Turning this part by gloved hand sets a locking clamp for the thickness of the work. It positions a steel ball of 6.75 mm radius, which pushes back along the screw's axis with 5.8 kN when clamped. From the ball's centre at the thin-sheet setting, the mating M10 × 1.5 thread runs from 41.5 to 54.5 mm and the frame ends at 55 mm. The ball must move from 3 mm inwards to 32 mm outwards, and the setting must not creep. A release lever's tail passes 11 mm from the axis, just outside the frame. The clamp lives in damp vans, and 100,000 screws are needed a year.

The thrust is modest for M10: 5,800 N / 58 mm² = 100 MPa. The lead angle of 3 degrees keeps the thread from backing off under load.

From tip to shoulder the screw is 52 mm long. With the tip 6 mm behind the ball's centre, that leaves 3 mm to turn in before the shoulder meets the frame. The last 1 mm of this travel takes the neck into the mating thread, whose bore is 8.4 mm. A neck left at the blank's 9.0 mm would jam there, about 1 mm short of the shoulder's stop. The neck is therefore cut down to 8 mm diameter, which is strong enough, as it carries only the knob's torque. At 32 mm out, the tip is still ahead of the mating thread, so all 13 mm stay engaged.

A cup of 7 mm radius, 0.75 mm deep, centres the ball and spreads its load. Hardening to 34 HRC helps it resist denting.

The knob is 18.5 mm across and 9 mm long with a diamond knurl, and it clears the lever's tail by about 2 mm. It is about twice the 9.0 mm blank's diameter, so the screw can be cold-headed in one piece from 23MnB4 wire, with thread and knurl rolled. The thread stops 1.5 mm short of the shoulder in a plain neck, which is turned after heading. Nickel plating guards against rust.

The part in FreeCAD (millimetres):

```python
"""Adjusting screw. Stands on its tip."""

from math import sqrt
import FreeCAD as App
import Part
from FreeCAD import Vector

THREAD_D = 10
PITCH = 1.5
CUP_R, CUP_DEPTH = 7, 0.75  # the ball's seat in the screw's tip
SCREW_L, COLLAR_D, COLLAR_L, KNOB_D, KNOB_L, KNOB_R, POINT = 52, 14, 1.5, 18.5, 9, 2, 1
KNURL_TEETH, KNURL_ANGLE, KNURL_DEPTH = 30, 30, 0.55
THREAD_L, NECK_D = SCREW_L - PITCH, 8  # the rolled thread runs out in a neck, which passes the mating thread's 8.4 bore
KNOB_Z = SCREW_L + COLLAR_L
KNOB_TOP = KNOB_Z + KNOB_L
NECK_R, COLLAR_R = 0.6, 0.5  # fillets
KNOB_BASE_R = KNOB_R - 0.5

ORIGIN, X, Z = Vector(0, 0, 0), Vector(1, 0, 0), Vector(0, 0, 1)

r = THREAD_D / 2
corners = [  # x, z, fillet radius
    (r - POINT, 0, 0),
    (r, POINT, 0),
    (r, THREAD_L, 0),
    (NECK_D / 2, THREAD_L, 0),
    (NECK_D / 2, SCREW_L, NECK_R),
    (COLLAR_D / 2, SCREW_L, COLLAR_R),
    (COLLAR_D / 2, KNOB_Z, COLLAR_R),
    (KNOB_D / 2, KNOB_Z, KNOB_BASE_R),
    (KNOB_D / 2, KNOB_TOP, KNOB_R),
    (0, KNOB_TOP, 0),
    (0, 0, 0),
]
points = [Vector(x, 0, z) for x, z, _ in corners]
edges = []
last = ORIGIN
for i, (_, _, radius) in enumerate(corners):
    corner = points[i]
    if radius:  # all the rounded corners are square
        back = (points[i - 1] - corner).normalize() * radius
        ahead = (points[i + 1] - corner).normalize() * radius
        start, end = corner + back, corner + ahead
        middle = corner + (back + ahead) * (1 - sqrt(0.5))
        edges.append(Part.LineSegment(last, start).toShape())
        edges.append(Part.Arc(start, middle, end).toShape())
        last = end
    else:
        edges.append(Part.LineSegment(last, corner).toShape())
        last = corner
screw = Part.Face(Part.Wire(edges)).revolve(ORIGIN, Z, 360)
screw.rotate(ORIGIN, Z, 90 / KNURL_TEETH)  # the knurl swallows the knob's seam here
screw = screw.cut(Part.makeSphere(CUP_R, Vector(0, 0, CUP_DEPTH - CUP_R)))

side = sqrt(2) * KNURL_DEPTH
for hand in (KNURL_ANGLE, -KNURL_ANGLE):  # the diamond knurl
    groove = Part.makeBox(side, side, KNOB_L, Vector(-side / 2, -side / 2, -KNOB_L / 2))
    groove.rotate(ORIGIN, Z, 45)
    groove.rotate(ORIGIN, X, hand)
    groove.translate(Vector(KNOB_D / 2, 0, KNOB_Z + KNOB_L / 2))
    grooves = [groove.rotated(ORIGIN, Z, i * 360 / KNURL_TEETH) for i in range(KNURL_TEETH)]
    screw = screw.cut(grooves)

result = screw
Part.show(result)
```
